Ten magnets have to be carried on a servo motor's shaft by a core that also closes their magnetic circuit. The shaft's seat is 20.03 mm across and runs 47 mm from a 25 mm shoulder, which is the datum; a fixed board crosses at 50 mm. The magnets lie from 4 to 44 mm and slide on from the far end. Each spans 32 degrees at an inner radius of 16.3 mm and is 3 mm thick, and a wrap brings them to 39 mm across inside a 40 mm bore. They are bonded, and must keep an even pitch. The rotor turns at up to 5000 rpm with 7.16 N m at peak, and is balanced by removing metal from this core. Production is 20,000 a year.

Even pitch calls for a stop between neighbouring magnets. Ten ribs, 1 mm wide and 0.8 mm high, stand in gaps of 1.14 mm, which leaves 0.07 mm on each side. Milling them on 20,000 cores would be slow. Pressed from steel powder they come straight out of the die, as they run the whole length.

The body is 32.5 mm across, which leaves 0.05 mm for the bond. A 38 mm lip, 4 mm thick, lies against the shoulder end and stops the magnets; it stays inside the 39 mm of the wrap. The far end also runs 4 mm past the magnets, and both lands can be drilled for balance. At 48 mm long, the core ends 2 mm short of the board.

The bore is ground to 20 mm, for 0.03 mm of interference. At roughly 70 MPa and a friction of 0.12 that grips with about 240 N m, far above 7.16. Chamfers 0.5 mm long open both ends, but they narrow only to 20.2 mm; alone they leave a square step 0.1 mm high, which can scrape the 20.03 mm seat. At the lip's end, where the shaft enters, the step is therefore ground to a taper 0.1 mm deep and 0.4 mm long before the core is pressed on. The far end keeps its step, which the 47 mm seat doesn't reach.

CAD program (build123d, mm):

```python
"""Rotor yoke. stock: what the pressed blank has in its bore."""

from build123d import *

LEAD_IN = 0.3
YOKE_BORE = 20
POLES = 10
STACK_AT = 25
STACK_L = 40
STACK_END = STACK_AT + STACK_L
YOKE_D, YOKE_LIP_D, YOKE_LAND, YOKE_LEAD_IN = 32.5, 38, 4, 0.5  # the land at each end is drilled to balance the rotor to G 2.5
YOKE_TAPER_L = 0.4  # ground behind the chamfer at the lip's end, where the shaft enters
RIB_W, RIB_H = 1, 0.8  # ribs between the magnets keep each within 0.3 degrees of its place


def rounded_outline(points, plane=Plane.XY):
    """A sketch through corners (u, v), or (u, v, radius) where they are rounded."""
    with BuildSketch(plane) as sketch:
        with BuildLine():
            Polyline(*[p[:2] for p in points], close=True)
        make_face()
        for u, v, radius in (p for p in points if len(p) == 3):
            fillet(sketch.vertices().sort_by_distance((u, v, 0))[0], radius)
    return sketch.sketch


def half_section(points):
    """Corners (radius, z), to be revolved about z."""
    return rounded_outline(points, Plane.XZ)


YOKE_AT = STACK_AT - YOKE_LAND
YOKE_END = STACK_END + YOKE_LAND
YOKE_L = YOKE_END - YOKE_AT


def yoke_outline():
    with BuildSketch() as outline:
        Circle(YOKE_D / 2)
        with PolarLocations(YOKE_D / 2, POLES, 90 + 180 / POLES):
            RectangleRounded(2 * RIB_H, RIB_W, LEAD_IN)
    return outline.sketch


stock = 0

bore, land, mouth = YOKE_BORE / 2 - stock, YOKE_BORE / 2 + 0.1, YOKE_BORE / 2 + YOKE_LEAD_IN
taper = 0 if stock else YOKE_TAPER_L  # the pressed blank doesn't have it yet
with BuildPart() as yoke:
    extrude(yoke_outline(), amount=YOKE_L)
    Cylinder(YOKE_LIP_D / 2, YOKE_LAND, align=(Align.CENTER, Align.CENTER, Align.MIN))
    revolve(half_section([(0, 0), (mouth, 0), (land, YOKE_LEAD_IN), (bore, YOKE_LEAD_IN + taper), (bore, YOKE_L - YOKE_LEAD_IN), (land, YOKE_L - YOKE_LEAD_IN), (mouth, YOKE_L), (0, YOKE_L)]), Axis.Z, mode=Mode.SUBTRACT)

result = yoke.part
```
